Each driven wheel of a 300 kg robot runs on its own axle, and its gearbox must not carry the weight. This part holds the axle's bearings and joins gearbox to frame.

All distances run outward along the axle from the gearbox's face.
- Gearbox: spigot 52 mm, 3 long; four M6 screws on a 68 mm square, from the gearbox's side.
- Two bearings, 52 mm outside and 15 wide, at 3 to 18 and 37 to 52. The outer one needs a stop on its outboard side.
- Shaft seal 45 × 7, outboard of the bearings.
- Frame plate, 6 mm thick: its inner face at 18, with a 66.4 mm hole and four M10 screws on an 88 mm circle, put in from outside.
- The wheel's hub starts at 60.
- Load: 1.03 kN at 88; the outer bearing sees 2.35 kN. Torque 80 N·m at peak.
- Wet floors. 400 a year.

Everything here is round about one axis, so the part is turned from 6061-T6 bar in two chuckings and then drilled and tapped on the mill. One 52 mm bore, finished to H7, takes the gearbox's spigot and both bearings, so they share one line.

The bore ends at 52, where it steps down to 45 mm. That step stops the outer bearing, and the smaller bore holds the seal. A sharp edge at the smaller bore's outboard mouth could cut the seal's rubber jacket as it is pressed in, so that mouth has a lead-in 1 mm long at 20° to the axis, which leaves 6 mm of straight bore to grip the seal. The body is 66 mm in diameter: it passes the frame plate's hole and leaves 7 mm of wall round the bearings. At 59 long it ends 1 mm short of the hub.

The flange is 112 mm across and 18 thick, so its face meets the frame plate. Both sets of threads go right through it. The M6 holes lie at 45° between the M10 ones, so the two don't meet. At peak torque each M10 screw takes 80 / 0.044 / 4 = 455 N.

CAD program (CadQuery, mm):

```python
"""Bearing housing."""

import cadquery as cq

BEARING_OD = 52
HOUSING_FLANGE, HOUSING_D, HOUSING_L, HOUSING_LIP, HOUSING_PCD = (112, 18), 66, 59, (45, 7), 88  # the lip holds a shaft seal, DIN 3760 32 x 45 x 7
LEAD_IN = 0.5
SEAL_LEAD_IN = (1, 0.364)  # at the seal's mouth: length and depth, 20 degrees to the axis
GEAR_SCREWS = 68


def make_bearing_housing():
    flange_r, flange_l, bore_r, lip_r, c = HOUSING_FLANGE[0] / 2, HOUSING_FLANGE[1], BEARING_OD / 2, HOUSING_LIP[0] / 2, LEAD_IN
    profile = [
        (bore_r + c, 0), (flange_r - c, 0), (flange_r, c), (flange_r, flange_l),
        (HOUSING_D / 2, flange_l), (HOUSING_D / 2, HOUSING_L - 2 * c), (HOUSING_D / 2 - 2 * c, HOUSING_L),
        (lip_r + SEAL_LEAD_IN[1], HOUSING_L), (lip_r, HOUSING_L - SEAL_LEAD_IN[0]),
        (lip_r, HOUSING_L - HOUSING_LIP[1]), (bore_r, HOUSING_L - HOUSING_LIP[1]), (bore_r, c),
    ]
    return (
        cq.Workplane("XZ")
        .polyline(profile).close()
        .revolve(360, (0, 0), (0, 1))
        .faces("<Z").workplane(origin=(0, 0, 0))
        .polarArray(HOUSING_PCD / 2, 0, 360, 4)
        .hole(10)  # M10
        .rarray(GEAR_SCREWS, GEAR_SCREWS, 2, 2)
        .hole(6)  # M6
    )


result = make_bearing_housing()
```
